On a variable-pitch rotor, a sleeve slides up and down the shaft and two links pass its motion to the blades. The yoke connects sleeve and links, and turns with them at 6,000 rpm.

Datum: the shaft's axis, and the top of the upper of the two ball bearings on the sleeve.
- Sleeve: bronze, 8 mm outside, wall about 1 mm, sliding on the shaft with 0.03 mm of play. It reaches 12.5 mm above the datum.
- The yoke holds down the bearing's inner ring, 9.9 mm across. The outer ring doesn't turn with it.
- Links: 3 mm thick, on M2 shoulder screws parallel to the blades. The screws sit at height 6, 13 mm to either side of the axis. Their seats face opposite ways, each 4.3 mm from the axis.
- The hub's underside comes down to height 12.5.
- Load: 40 N in flight, 150 N from a stalled servo.
- 120 a year, light.

The yoke is small, spins fast and holds M2 threads, so it is milled from 7075-T6. It is cut from the boss's side, faced to height, and tapped for both pins in a jig.

A boss 9.4 mm across and 2 mm high presses on the inner ring alone and lifts the rest clear of the outer one. The top ends at height 10, which leaves 2.5 mm to the hub at its closest.

The bore is 8.03 mm, for retaining compound. A press fit would close the thin sleeve onto the shaft. Over 10 mm of length the bond has 250 mm², so 150 N loads it to 0.6 MPa.

Two arms, 6 mm wide and 8 mm high, reach out in opposite directions. With 75 N on each pin, 7 mm from the hub of the yoke, bending is 75 x 7 / 64 = 8 MPa. The arms are offset, so that each seat lies where its link runs.

The part in FreeCAD (millimetres):

```python
"""Pitch yoke. z = 0 is the underside of its arms, 2 above the top of the bearing."""

import math

import FreeCAD as App
import Part
from FreeCAD import Vector

BOND = 0.03  # play in a seat that takes retaining compound
SLIDE_BEARING = (8, 14, 4)
SLIDER_FLANGE_D = 9.4
YOKE_H, YOKE_BOSS, YOKE_D, YOKE_ARM = 8, 2, 12, 6
YOKE_BORE = SLIDE_BEARING[0] + BOND  # bonded, since a press would close the thin sleeve on the shaft
PITCH_ARM = 13
EYE_R = 3.5
SHOULDER_L = 3.2
GRIP_FROM = 7.5
YOKE_FACE = GRIP_FROM - SHOULDER_L


def arc(start, centre, end):
    """The shorter arc about the centre."""
    radius = (start - centre).Length
    middle = centre + (start + end - centre * 2).normalize() * radius
    return Part.Arc(start, middle, end).toShape()


def line(start, end):
    return Part.LineSegment(start, end).toShape()


def yoke_outline():
    hub_r, corner_r, fillet_r = YOKE_D / 2, 1, 3.2
    right, left = YOKE_FACE, YOKE_FACE - YOKE_ARM
    tip = PITCH_ARM + EYE_R

    # centres of the fillets between the hub and the sides of an arm
    reach = hub_r + fillet_r
    x = right + fillet_r
    right_centre = Vector(x, math.sqrt(reach**2 - x**2), 0)
    x = left - fillet_r
    left_centre = Vector(x, math.sqrt(reach**2 - x**2), 0)

    hub_right = right_centre * (hub_r / reach)
    hub_left = left_centre * (hub_r / reach)
    p1 = Vector(right, right_centre.y, 0)
    p2 = Vector(right, tip - corner_r, 0)
    p3 = Vector(right - corner_r, tip, 0)
    p4 = Vector(left + corner_r, tip, 0)
    p5 = Vector(left, tip - corner_r, 0)
    p6 = Vector(left, left_centre.y, 0)

    half = [
        arc(hub_right, right_centre, p1),
        line(p1, p2),
        arc(p2, Vector(right - corner_r, tip - corner_r, 0), p3),
        line(p3, p4),
        arc(p4, Vector(left + corner_r, tip - corner_r, 0), p5),
        line(p5, p6),
        arc(p6, left_centre, hub_left),
        arc(hub_left, Vector(0, 0, 0), hub_right * -1),
    ]
    other_half = [e.rotated(Vector(0, 0, 0), Vector(0, 0, 1), 180) for e in half]
    return Part.Face(Part.Wire(half + other_half))


yoke = yoke_outline().extrude(Vector(0, 0, YOKE_H))
yoke = yoke.fuse(Part.makeCylinder(SLIDER_FLANGE_D / 2, YOKE_BOSS, Vector(0, 0, -YOKE_BOSS)))
yoke = yoke.cut(Part.makeCylinder(YOKE_BORE / 2, YOKE_BOSS + YOKE_H, Vector(0, 0, -YOKE_BOSS)))
for y in (-PITCH_ARM, PITCH_ARM):
    yoke = yoke.cut(Part.makeCylinder(2 / 2, YOKE_D, Vector(-YOKE_D / 2, y, YOKE_H / 2), Vector(1, 0, 0)))

result = yoke.removeSplitter()
Part.show(result)
```
